Where the outermost roller of a conveyor deck turns above the deck's floor, the space between them narrows to a wedge that could draw in a finger. This part closes the wedge from the outside, along the whole roller. Measured from the roller's axis, the roller's radius is 54 mm, the floor's top is 58.1 mm below, and a row of M5 screw heads stands on the floor 63 mm outboard. These screws hold the floor down through 6 mm holes. The deck is 1,166 mm long between its end walls. No gap beside the roller may exceed 5 mm, and the part must not touch the roller, which turns both ways. It bears nothing but a hand's push. The vehicle carries two, 120 a year.

A finger comes from outside and above, so an upright wall near the roller is enough. The bar is an angle, 20 mm high, welded on with its outer face 44 mm outboard of the axis. Its upper inner edge is the point nearest the roller: 42.8 mm out and 38.1 mm down, so 57.3 mm from the axis. That leaves 3.3 mm. The floor can shift 0.5 mm on its screws, which makes the gap 2.9 to 3.7 mm and still leaves 1.3 mm for the welding. With the outer face at 46 mm, the gap would be 4.8 mm, and the same shift would open it to 5.2 mm however carefully the bar was welded.

The 18 mm foot points inward under the roller, where there is room for it, and so stays clear of the screw heads. It is spot welded to the floor. Laser-cut 1.21 mm aluminium 5052 with one bend is stiff enough over 1,160 mm, because the foot is held along its length. The end walls stand 1,166.2 mm apart, so the bar ends 3.1 mm short of each; a bar of 1,156 mm would leave 5.1 mm, which is 0.1 mm over the limit. The model below shows the bar alone, without the roller; its heading says where the bar is welded.

The model, in OpenSCAD:

```openscad
/*
Nip bar. X runs along the roller, Y points outboard and Z up.

The origin is not the roller's axis: it lies midway along the bar, on the floor's top, in the plane of the bar's outer face.
The bar is welded on with this face 44 mm outboard of the roller's axis.
*/

$fn = 96;

REAR_FACE = -700;
CABINET_FACE = 460;
BEND = 2;
NIP_H = 20;
NIP_FOOT = 18;
NIP_T = 1.21;
BAR_L = CABINET_FACE - REAR_FACE;  // ends 3.1 mm from each end wall


// Points of an arc about c, from angle a to angle b.
function arc(c, r, a, b) =
    let (n = ceil($fn * abs(b - a) / 360))
    [for (i = [0:n]) let (w = a + (b - a) * i / n) c + r * [cos(w), sin(w)]];


// Section of a bent sheet: an upright leg and a foot, with the outer faces on the axes.
module folded(h, foot, t, r) {
    c = [-r - t, r + t];
    polygon(concat(
        [[0, h]],
        arc(c, r + t, 0, -90),
        [[-foot, 0], [-foot, t]],
        arc(c, r, -90, 0),
        [[-t, h]]
    ));
}


rotate([90, 0, 90])
    linear_extrude(BAR_L, center = true)
        folded(NIP_H, NIP_FOOT, NIP_T, BEND);
```
